- Slides on a mast and carries the moving plate of a small jaw.
- Datum: the mast's axis, at the height of the jaw plate's centre.
- Mast: 20 mm pipe with a slot in its front.
- Lift nut, 27 mm ahead: 7.9 mm body, 19 mm flange on top with a 3.2 mm hole 6.5 mm behind its centre, and a clip 27.3 mm below the flange. It mustn't turn; the thread drags with up to 0.12 N m.
- Jaw hub: 18 mm spigot, 14.5 mm long, its shoulder 34 mm ahead. The nut passes through it.
- Magnet, 6 x 3 mm, at z = +4, close to the pipe. Stop pin, 4 x 12 mm with a 6 x 1 mm head, at z = -5, reaching through the slot.
- At the top of travel it meets a fixed stop at z = +23.
- Jaw force: 150 N, 49.5 mm ahead. 5 a year.

The jaw pushes 22.5 mm ahead of the nut, so the slider wants to tip and jam. Whether it jams depends on the nut's lever from the mast, 27 mm: with friction of 0.3 it needs a guide longer than 2 × 0.3 × 27 = 16 mm. I make it 46 mm, with a 20.5 mm bore on the 20 mm pipe.

The shape has crossing bores and small pockets, which suits PA12 powder printing, run upright for a round pipe bore.

A 13 mm boss through the branch gives the nut flat seats 27 mm apart, which leaves 0.3 mm of play under the clip. The nut's body pins the jaw hub in its 15 mm deep socket. A printed 2.8 mm peg enters the nut's flange. 0.12 N m at 6.5 mm is 18 N on it, 3 MPa in shear.

Magnet and stop pin go in from the socket's floor. The magnet's pocket stops about 1.2 mm short of the pipe's bore. The pin's head lies in its own recess, and the hub closes the way out.

The part in CadQuery (millimetres):

```python
"""Lower tee."""

import cadquery as cq

LEAD_IN, EDGE = 0.5, 0.3
MAST_Y, ROD_Y = 30, 3
ROD_OFF = MAST_Y - ROD_Y
CEMENT_GAP = 0.1
TEE_D, TEE_BORE, TEE_SEAM = 25, 20.5, 0.6
BRANCH_D, BRANCH_L = 23, 34
SOCKET_D = 18.2
LOWER_SOCKET = 15
LOWER_HALF = 23
LOWER_BOSS_D = 13
LOWER_BOSS_UP = 14
LOWER_BOSS_DOWN = 13
DIMPLE_D, DIMPLE_DEPTH, DIMPLE_UP, DIMPLE_ANGLE = 3, 0.5, 18, 70
NUT_HOLE = 8.2
PEG_D = 2.8
PEG_H = 2.5
PEG_OFF = 6.5
PEG_RIB_W = 5
MAGNET_D = 6
MAGNET_UP = 4
MAGNET_DEPTH = 7.5
PIN_D, PIN_L, PIN_HEAD, PIN_DOWN = 4, 12, (6, 1), 5  # the pin that ends the jaw's way down


def tee_blank(down, up):
    """Run and branch in the pattern of a 20 mm pipe tee; printed, as its bores differ from a stock fitting's."""
    run = cq.Workplane("XY").workplane(offset=-down).circle(TEE_D / 2).extrude(down + up)
    branch = cq.Workplane("XZ").circle(BRANCH_D / 2).extrude(BRANCH_L)
    return run.union(branch)


def tee_bores(down, up, socket_depth):
    """The pipe's bore and the branch's socket, with their lead-ins."""
    r = TEE_BORE / 2
    bore = (
        cq.Workplane("XZ")
        .polyline([(0, -down - 1), (r + LEAD_IN + 1, -down - 1), (r, LEAD_IN - down), (r, up - LEAD_IN), (r + LEAD_IN + 1, up + 1), (0, up + 1)])
        .close()
        .revolve(360, (0, 0), (0, 1))
    )
    r, floor = SOCKET_D / 2, socket_depth - BRANCH_L
    socket = (
        cq.Workplane("XY")
        .polyline([(0, -BRANCH_L - 1), (r + EDGE + 1, -BRANCH_L - 1), (r, EDGE - BRANCH_L), (r, floor), (0, floor)])
        .close()
        .revolve(360, (0, 0), (0, 1))
    )
    return bore.union(socket)


blank, bores, floor = tee_blank(LOWER_HALF, LOWER_HALF), tee_bores(LOWER_HALF, LOWER_HALF, LOWER_SOCKET), LOWER_SOCKET - BRANCH_L

# seam
seam = (
    cq.Workplane("XY")
    .circle((TEE_D + TEE_SEAM) / 2)
    .extrude(TEE_SEAM, both=True)
    .union(
        cq.Workplane("XY")
        .moveTo(0, -BRANCH_L / 2)
        .rect(BRANCH_D + TEE_SEAM, BRANCH_L)
        .extrude(TEE_SEAM, both=True)
    )
)

# boss of the nut
boss = (
    cq.Workplane("XY", origin=(0, -ROD_OFF, -LOWER_BOSS_DOWN))
    .circle(LOWER_BOSS_D / 2)
    .extrude(LOWER_BOSS_DOWN + LOWER_BOSS_UP)
)

# the peg's rib
rib = cq.Workplane("XY").moveTo(0, -ROD_OFF / 2).rect(PEG_RIB_W, ROD_OFF).extrude(LOWER_BOSS_UP)
peg = cq.Workplane("XY", origin=(0, PEG_OFF - ROD_OFF, LOWER_BOSS_UP)).circle(PEG_D / 2).extrude(PEG_H)

dimple = (
    cq.Workplane("YZ", origin=(TEE_D / 2, 0, DIMPLE_UP))
    .circle(DIMPLE_D / 2)
    .extrude(DIMPLE_DEPTH, both=True)
    .rotate((0, 0, 0), (0, 0, 1), DIMPLE_ANGLE)
)

tee = (
    blank.union(seam)
    .union(boss)
    .union(rib)
    .union(peg)
    .cut(bores)
    .copyWorkplane(cq.Workplane("XY", origin=(0, 0, LOWER_BOSS_UP)))
    .pushPoints([(0, -ROD_OFF)])
    .cskHole(NUT_HOLE, NUT_HOLE + 2 * EDGE, 90)
    .copyWorkplane(cq.Workplane("XZ", origin=(0, floor, 0)))
    .pushPoints([(0, MAGNET_UP)])
    .hole(MAGNET_D + 2 * CEMENT_GAP, MAGNET_DEPTH)
    # the hub keeps the stop pin's head in its seat
    .pushPoints([(0, -PIN_DOWN)])
    .hole(PIN_D + 2 * CEMENT_GAP, PIN_L)
    .pushPoints([(0, -PIN_DOWN)])
    .hole(PIN_HEAD[0] + 4 * CEMENT_GAP, PIN_HEAD[1])
    .cut(dimple)
)

result = tee
```
